Between gearmotor and wheel pinion of a pool robot sits one gear, and this is it. The motor's pinion has 28 teeth, module 2, 20 degrees, and lies 68 mm away. Its teeth span 137 to 149 mm from the robot's middle, the datum for all that follows. They are thickest at 137, where they are thinned by 0.19 mm for backlash, and draft thins them further toward 149.

The gear has no bearing of its own. It is carried on the end of the wheel pinion, a hexagon 13 mm across flats at 144.5 that tapers 0.55 degrees a side to a flat end at 135. A 3.5 mm thread-forming screw sticks out of that end as far as 127.5. The pinion's bush, 20 mm across, ends at 143.9, and the 25 mm spigot round it at 150. The pinion's journal runs through the bush and ends 0.4 mm beyond it, in a shoulder at 143.5. The pinion's gate is on its flat end, about 4 mm off the axis. Until the pinion is pushed in, the gear stands on ribs of the chassis, 0.7 mm low.

The removable canister slides past at 124.7. A cable crosses 55 mm above the gear's axis.

It transmits 0.57 N m at 84 rpm, and 1.7 N m in a jam, in water with sand. Allow 0.5 mm of backlash. 60,000 a year.

68 mm at module 2 makes 68 teeth in all, so this gear has 40. Even in a jam the tooth force is only 1.7 N m / 40 mm, or 43 N, about 5 MPa at the root if the whole 12 mm face bears. At first it doesn't: draft thins both gears toward the outer face, so new teeth meet at the inner edge. Were 2 mm to carry it all, the root would see 30 MPa, about half of acetal's yield stress. Moulded acetal is still ample and runs without grease.

The backlash is least at the inner face, where the motor pinion's teeth are thinned by 0.19 mm. Thinning this gear's teeth by only as much would leave 0.38 mm of the 0.5 asked. So I thin them by 0.31 mm there, and keep them 0.12 mm thinner over their whole width. That takes 3% off a tooth at its root, which the stresses above leave room for.

The face width is set by the motor's pinion, and a solid disc that thick would shrink unevenly. I hollow it from the outer side to a 3 mm web and a rim of about 2.8 mm under the teeth, joined to the hub by six 1.8 mm ribs. The hollow also makes room for the bush, which reaches inside the gear.

The hub's socket tapers with the hexagon, 0.15 mm larger across flats, and has a wide lead-in. Its outer face stands at 143.4, half a millimetre from the bush. On the inner side a slim boss gives the screw its thread. It ends at 126.5, short of the canister.

The part in build123d (millimetres):

```python
"""Intermediate gear."""

import math
from build123d import *

WALL = 3
DRAFT = 0.8
LEAST = 0.55
CUT = Mode.SUBTRACT
PILOT = {2.9: 2.3, 3.5: 2.8, 4.2: 3.3}  # holes for thread-forming screws


def tan(angle):
    return math.tan(math.radians(angle))


def polar(radius, angle, centre=(0, 0)):
    return centre[0] + radius * math.cos(math.radians(angle)), centre[1] + radius * math.sin(math.radians(angle))


MODULE, BACKLASH = 2, 0.5
MATE_THIN = 0.19  # the motor pinion's teeth are thinned by so much where they are thickest
IDLER_TEETH = 40
GEAR_IN, GEAR_OUT = 137, 149
HEX_AF = 13
HEX_END = 135
HEX_ROOT = 143.5


def oblong(x0, x1, y0, y1, radius=0):
    return [(x0, y0, radius), (x1, y0, radius), (x1, y1, radius), (x0, y1, radius)]


def outline(points, z=0, plane=Plane.XY):
    """A sketch through corners (a, b), or (a, b, radius) where they are rounded."""
    corners = []
    for before, p, after in zip(points[-1:] + points[:-1], points, points[1:] + points[:1]):
        at, radius = Vector(*p[:2], z), p[2] if len(p) > 2 else 0
        a, b = ((Vector(*q[:2], z) - at).normalized() for q in (before, after))
        half = math.acos(max(a.dot(b), -1)) / 2
        reach = radius / math.tan(half)
        corners.append((at + a * reach, at + (a + b).normalized() * (radius / math.sin(half) - radius), at + b * reach) if radius else (at,))
    edges = []
    for corner, after in zip(corners, corners[1:] + corners[:1]):
        edges += [Edge.make_three_point_arc(*corner)] if len(corner) > 1 else []
        edges.append(Edge.make_line(corner[-1], after[0]))
    return Face(Wire(edges)).moved(plane.location)


def grown(points, by):
    """The same corners, set outward by so much."""
    ring = list(zip(points[-1:] + points[:-1], points, points[1:] + points[:1]))
    hand = math.copysign(1, sum(p[0] * q[1] - p[1] * q[0] for _, p, q in ring))
    moved = []
    for before, p, after in ring:
        a, b = (Vector(q[1] - o[1], o[0] - q[0]).normalized() * hand for o, q in ((before, p), (p, after)))
        at = Vector(*p[:2]) + (a + b) * (by / (1 + a.dot(b)))
        radius = p[2] if len(p) > 2 else 0
        moved.append((at.X, at.Y, radius and max(radius + by * math.copysign(1, a.cross(b).Z * hand), 0.3)))
    return moved


def prism(points, z0, z1, draft=DRAFT, grow=0, plane=Plane.XY):
    """An outline at z0, drawn to z1 with its sides leaning in by the draft."""
    start = outline(grown(points, grow), z0, plane)
    if not draft:
        return Solid.extrude(start, plane.z_dir * (z1 - z0))
    end = outline(grown(points, grow - abs(z1 - z0) * tan(draft)), z1, plane)
    return Solid.make_loft([start.outer_wire(), end.outer_wire()], ruled=True)


def turned(profile):
    """A half section (r, z), revolved about z."""
    return Solid.revolve(outline(profile, plane=Plane.XZ), 360, Axis.Z)


def peg(d, z0, z1, at=(0, 0), draft=0, plane=Plane.XY):
    """A round of diameter d at z0 that narrows toward z1 by the draft."""
    tip = d / 2 - abs(z1 - z0) * tan(draft)
    return turned([(0, z0), (d / 2, z0), (tip, z1), (0, z1)]).moved(plane.location * Pos(*at))


def pilot(screw, mouth, end, at=(0, 0), plane=Plane.XY):
    """The cored hole for a thread-forming screw."""
    return peg(PILOT[screw], mouth, end, at, LEAST, plane)


def hexagon(af):
    return [polar(af / math.sqrt(3), 60 * k) for k in range(6)]


def gear_outline(teeth, z, thin, ring=False):
    """Involute teeth of 20 degrees, one centred on +x, each thinner by so much; for a ring, the room inside it."""
    pitch = MODULE * teeth / 2
    base = pitch * math.cos(math.radians(20))
    root, tip = (pitch - 0.75 * MODULE, pitch + 1.25 * MODULE) if ring else (pitch - 1.25 * MODULE, pitch + MODULE)

    def half_angle(r):
        pressure = math.acos(min(base / r, 1))
        return 90 / teeth + math.degrees((thin if ring else -thin) / 2 / pitch + tan(20) - math.radians(20) - math.tan(pressure) + pressure)

    radii = [root + (tip - root) * k / 5 for k in range(6)]
    edges = []
    for k in range(teeth):
        middle = 360 * k / teeth
        up, down = ([(*polar(r, middle + way * half_angle(r)), z) for r in radii] for way in (-1, 1))
        edges += [Edge.make_spline(up), Edge.make_line(up[-1], down[-1]), Edge.make_spline(down[::-1])]
        edges.append(Edge.make_line(down[0], (*polar(root, middle + 360 / teeth - half_angle(root)), z)))
    return Wire(edges)


def gear(teeth, z0, z1, ring=False):
    """Teeth that are thickest at z0, with half a degree of draft."""
    lean = abs(z1 - z0) * tan(LEAST)
    thin = BACKLASH - MATE_THIN  # at z0, where the backlash is least
    start, end = gear_outline(teeth, z0, thin, ring), gear_outline(teeth, z1, thin + 2 * lean, ring)
    size = 1 + (lean if ring else -lean) / (MODULE * teeth / 2)
    end = end.transform_geometry(Matrix([[size, 0, 0, 0], [0, size, 0, 0], [0, 0, 1, 0], [0, 0, 0, 1]]))
    return Solid.make_loft([start, end], ruled=True)


SOCKET_AF, SOCKET_BOSS = HEX_AF + 0.15, HEX_END - 8.5


def socket_hub():
    """The hub that a pinion's hexagon and screw go into."""
    return turned([(0, SOCKET_BOSS), (3.8, SOCKET_BOSS), (3.9, HEX_END - 2.5), (9.5, HEX_END - 2.5), (9.6, GEAR_IN + 1), (9.5, HEX_ROOT - 0.1), (0, HEX_ROOT - 0.1)])


def socket():
    """A groove in its floor clears the pinion's gate."""
    groove = turned([(2.7, HEX_END + 1), (2.9, HEX_END - 0.6), (5.1, HEX_END - 0.6), (5.3, HEX_END + 1)])
    return [prism(hexagon(SOCKET_AF), HEX_ROOT + 1, HEX_END, LEAST), prism(hexagon(SOCKET_AF + 1.5), HEX_ROOT, HEX_ROOT - 1.6, 30), groove, pilot(3.5, HEX_END, SOCKET_BOSS)]


rim = MODULE * IDLER_TEETH / 2 - 5.3
with BuildPart() as wheel:
    add(gear(IDLER_TEETH, GEAR_IN, GEAR_OUT))
    add(peg(2 * rim, GEAR_IN + WALL, GEAR_OUT + 1, draft=-DRAFT), mode=CUT)
    add(socket_hub())
    with PolarLocations(0, 6, 30):
        add(prism(oblong(9, rim + 1, -0.9, 0.9), GEAR_IN + 1, HEX_ROOT - 0.5))
    add(socket(), mode=CUT)

result = wheel.part
```
